A low driverless cart has an upright at each rear corner that ties its rails, base and load frame together. Heights below are from the axis of the lower rail.

1. It stands between two 20 mm round rails that run fore and aft, with axes at 0 and 262 mm.
2. A 35 mm round tube meets it from inboard at 64 mm, and a 25 mm square tube from the front at 107 mm.
3. A 30 mm round leg stands parallel to it from 112 mm upward, with its axis 29 mm inboard. The two are joined along their sides, and the leg brings down up to 550 N.
4. A side panel is held to its outer side by M4 screws at 27 and 137 mm; the panel's inner face is 20 mm from the post's axis. A flat pad for the panel's upper bracket sits on the post's rear at 235 mm.
5. It is wiped daily with disinfectant.
6. 40 a year.

The leg settles the diameter. With its axis 29 mm away and a radius of 15, a 28 mm post just touches it, so the two can be welded along their length. That also leaves 6 mm to the side panel for a nut head and a spacer.

Bare 304 tube stands wiping with most disinfectants. A 2 mm wall is ample: 550 N at 29 mm makes 16 N m, which on 992 mm³ is 16 MPa, plus about 3 from compression.

The tube is sawn to end 3 mm short of each rail's axis, then fish-mouthed to the rail's 10 mm radius. The post is wider than the rail, so its ends straddle it and locate themselves for welding. But its 24 mm bore is wider than the rail too: sawing and fish-mouthing alone leave a slot up to 2.5 mm wide and 15 mm long on either side of the rail at each end, where disinfectant would run in. So all four slots are closed at welding, with 2.4 mm filler rod laid in and melted down. This is done before the leg goes on, since the leg leaves only 4 mm beside the upper rail, too little for the torch.

Two 6 mm holes in the outer wall take M4 rivet nuts, since a 2 mm wall is too thin for a good thread. They are drilled before welding, so that hot air can escape through them.

The model, in FreeCAD:

```python
"""Rear post, lying along x: x = 0 is the axis of the lower rail, and +y is the outer side.

RAIL_LOW, RAIL_HIGH and PANEL_SCREW_ZS are heights above the floor.
"""

import FreeCAD as App
import Part
from FreeCAD import Vector

WALL = 2
POST_D = 28
POST_SHORT = 3  # a post ends this far from the axis of its rail
CROSS_D = 32
TOP_D = 30
RAIL_D = 20
RAIL_LOW = 68
RAIL_HIGH = 330
TUBE_NUT_HOLE = 6
PANEL_SCREW_ZS = (95, 205)
X = Vector(1, 0, 0)
Y = Vector(0, 1, 0)
Z = Vector(0, 0, 1)


def tube(d, wall, start, end):
    """A length of round tube along x."""
    base = Vector(start, 0, 0)
    outer = Part.makeCylinder(d / 2, end - start, base, X)
    inner = Part.makeCylinder(d / 2 - wall, end - start, base, X)
    return outer.cut(inner)


def wall_holes(xs, d, way, depth=TOP_D):
    """Holes from the axis of a tube out through one wall."""
    return [Part.makeCylinder(d / 2, depth, Vector(x, 0, 0), way) for x in xs]


def cope(xs, d):
    """The saddles in which a tube meets the tubes that cross its ends."""
    cutters = []
    for x in xs:
        cutter = Part.makeCylinder(d / 2, 2 * CROSS_D, Vector(x, 0, -CROSS_D), Z)
        # a quarter turn keeps the cylinder's seam out of the saddle faces
        cutters.append(cutter.rotated(Vector(x, 0, 0), Z, 90))
    return cutters


POST_SPAN = RAIL_HIGH - RAIL_LOW
screw_zs = PANEL_SCREW_ZS

part = tube(POST_D, WALL, POST_SHORT, POST_SPAN - POST_SHORT)
part = part.cut(cope([0, POST_SPAN], RAIL_D))  # filler rod closes the slots beside the rails at welding
part = part.cut(wall_holes([z - RAIL_LOW for z in screw_zs], TUBE_NUT_HOLE, Y))

result = part
Part.show(result)
```
